A hardened steel worm, one start, module 0.6, pitch diameter 7 mm, pressure angle 20°, drives this toothed piece, which turns a finger or thumb joint of a prosthetic hand by up to 90° at 20:1. The worm's axis passes 9.74 mm from the joint's axis, and 0.05 mm to one side of this piece's middle plane. The piece turns in a slot 5 mm wide and is pressed on a square shaft, 3.62 mm across flats and 4.52 mm over its round corners, whose flats are parallel and square to the worm when the joint is open. In that position it must also come to rest on a fixed 4 mm round, centred 5.6 mm from the axis and 152° round from the worm. It carries 1.19 N m from the motor, greased. The worm locks, so the piece must also hold 50 N on the thumb's tip, 73 mm from the joint's axis, and 50 N on a closed fingertip, which the finger's linkage moves by 95 mm for each radian of the joint. The hands take 1,800 a year.

The motor's load on the teeth is 1.19 N m / 6 mm = 198 N, on a face under 5 mm wide. With 50 N on the thumb's tip they hold 50 N × 73 mm / 6 mm = 608 N, standing still, and with 50 N on a closed fingertip 50 N × 95 mm / 6 mm = 792 N. If one tooth, 1.2 mm thick at its root, took all of that 0.7 mm up, it would be bent with 6 × 792 × 0.7 / (4.8 × 1.2²) = 480 MPa; the bronze yields at about 450 MPa. But two teeth share it nearly everywhere: worm and teeth overlap by 1.2 mm, so a tooth stays in mesh for 1.2 / sin 20° = 3.5 mm, and the next one follows after 0.6π × cos 20° = 1.77 mm. Shared evenly, that is 240 MPa in each. In the short stretch where one bears alone, only the skin of its root yields; the whole root gives way at 1.5 × 450 = 675 MPa. A plain helical rim would meet the worm at a point. So the rim is hollowed about the worm's axis, to a radius of 2.9 mm, and the flanks are those that the worm itself rolls out, with 0.04 mm of backlash. They touch along lines.

Hard-drawn phosphor bronze runs well on hardened steel. A blank is turned, its teeth are milled on five axes, and the rest is milled away.

Eight teeth of the twenty remain, over 144°. With the joint open, 13° of rim lie ahead of the worm, and the heel reaches round to the fixed stop. After 90° the worm still has teeth on both sides.

The piece is 4.8 mm wide, for its slot. The throat is cut 0.05 mm off the middle, to lie under the worm. The hub has a radius of 3.2 mm, which leaves 0.95 mm at the square's corners. The square is broached to 3.6 mm, a press fit of 0.02 mm.

CAD program (CadQuery, mm):

```python
"""Worm sector. Part of a throated worm wheel: its teeth wrap the worm, and touch it along lines.

The joint's axis is Z. The piece is drawn turned back by 14 degrees: with the joint open, the worm lies 76 degrees round from X.
"""

import math
import cadquery as cq

MODULE, TEETH, PRESSURE_ANGLE, SHIFT, BACKLASH, SECTOR_WIDTH, SECTOR_HUB_R = 0.6, 20, 20, 0.4, 0.04, 4.8, 3.2
SECTOR_TEETH = range(4, 12)
SECTOR_TURN = 14
WORM_D = 7
LEAD, WHEEL_R = math.pi * MODULE, MODULE * TEETH / 2
TIP_R, THROAT_R, RIM_CHAMFER = 7, WORM_D / 2 - MODULE, 0.3  # the sector's rim is hollow about the worm's axis
WORM_Z = WHEEL_R + SHIFT * MODULE + WORM_D / 2
HOUSING_WIDTH = 9
SLOT_R = 1.7
BEARING_LENGTH = 2.05
SECTOR_FLOAT = (HOUSING_WIDTH - SECTOR_WIDTH) / 2 - BEARING_LENGTH  # how far the worm's axis lies off the sector's middle plane
SHAFT_D = 4.5
SHAFT_FLAT = 1.8


def polar(r, angle, centre=(0, 0)):
    return (centre[0] + r * math.cos(math.radians(angle)), centre[1] + r * math.sin(math.radians(angle)))


def shaft_seat(angle=0):
    """The joint shaft's square hole; one flat looks toward angle."""
    shaft = cq.Workplane("XY").circle(SHAFT_D / 2).extrude(SECTOR_WIDTH, both=True)
    square = cq.Workplane("XY").rect(2 * SHAFT_FLAT, 2 * SHAFT_FLAT).extrude(SECTOR_WIDTH, both=True)
    return square.intersect(shaft).rotate((0, 0, 0), (0, 0, 1), angle)


def sector_outline():
    first, last, reach = (SECTOR_TEETH[0] - 0.5) * 360 / TEETH, (SECTOR_TEETH[-1] + 0.5) * 360 / TEETH, TIP_R
    middle = (first + last) / 2
    # the fillets between hub and flanks: where they leave the flank, and how far round the hub they end
    flank = math.sqrt((SECTOR_HUB_R + SLOT_R) ** 2 - SLOT_R ** 2)
    bend = math.degrees(math.asin(SLOT_R / (SECTOR_HUB_R + SLOT_R)))
    return (
        cq.Workplane("XY")
        .moveTo(*polar(flank, first))
        .lineTo(*polar(reach, first))
        .threePointArc(polar(reach, middle), polar(reach, last))
        .lineTo(*polar(flank, last))
        .tangentArcPoint(polar(SECTOR_HUB_R, last + bend), relative=False)
        .threePointArc(polar(SECTOR_HUB_R, middle + 180), polar(SECTOR_HUB_R, first - bend))
        .tangentArcPoint(polar(flank, first), relative=False)
        .close()
    )


def tooth_gap(y):
    """What the worm rolls out of the wheel, y from its middle plane; the round root clears the worm's tip by a quarter of the module."""
    slope, advance = math.tan(math.radians(PRESSURE_ANGLE)), LEAD / math.tau
    tip, root = (math.sqrt((WORM_D / 2 + addendum * MODULE) ** 2 - y ** 2) for addendum in (1, 1.25))

    def rolled(side, depth):
        """Where the thread's flank (1, -1) or middle (0) meets the wheel, at a depth under the worm's axis."""
        r, height = math.hypot(depth, y), WORM_Z - WHEEL_R - depth
        thread = side * (LEAD / 4 + BACKLASH / 2 + (WORM_D / 2 - r) * slope) + advance * math.atan2(y, depth)
        contact = -height / (side * slope * depth / r + advance * y / r ** 2) if side else 0
        turn = math.atan2(contact, WHEEL_R + height) + (thread - contact) / WHEEL_R
        return cq.Vector(*polar(math.hypot(WHEEL_R + height, contact), math.degrees(turn)))

    steps = [k / 5 for k in range(6)]
    left, right = ([rolled(side, tip + (THROAT_R - tip) * step) for step in steps] for side in (1, -1))
    floor = cq.Edge.makeThreePointArc(left[0], rolled(0, root), right[0])
    return (
        cq.Workplane("XY", origin=(0, 0, y))
        .spline(left[::-1], parameters=steps)
        .spline(floor.positions(steps), parameters=steps)
        .spline(right, parameters=steps)
        .lineTo(TIP_R + 1, 0)
        .close()
        .val()
    )


half = SECTOR_WIDTH / 2
gap = cq.Workplane(obj=cq.Solid.makeLoft([tooth_gap((half + 0.1) * k / 4) for k in range(-4, 5)]))
throat = cq.Workplane(obj=cq.Solid.makeTorus(WORM_Z, THROAT_R, cq.Vector(0, 0, SECTOR_FLOAT), cq.Vector(0, 0, 1)))

sector = (
    cq.Workplane("XY")
    .cylinder(SECTOR_WIDTH, TIP_R)
    .edges("%CIRCLE")
    .chamfer(RIM_CHAMFER)
    .cut(throat)
    .intersect(sector_outline().extrude(SECTOR_WIDTH, both=True))
)
for k in range(SECTOR_TEETH[0], SECTOR_TEETH[-1] + 2):
    sector = sector.cut(gap.rotate((0, 0, 0), (0, 0, 1), (k - 0.5) * 360 / TEETH).translate((0, 0, SECTOR_FLOAT)))
sector = sector.cut(shaft_seat(-SECTOR_TURN))

result = sector
```
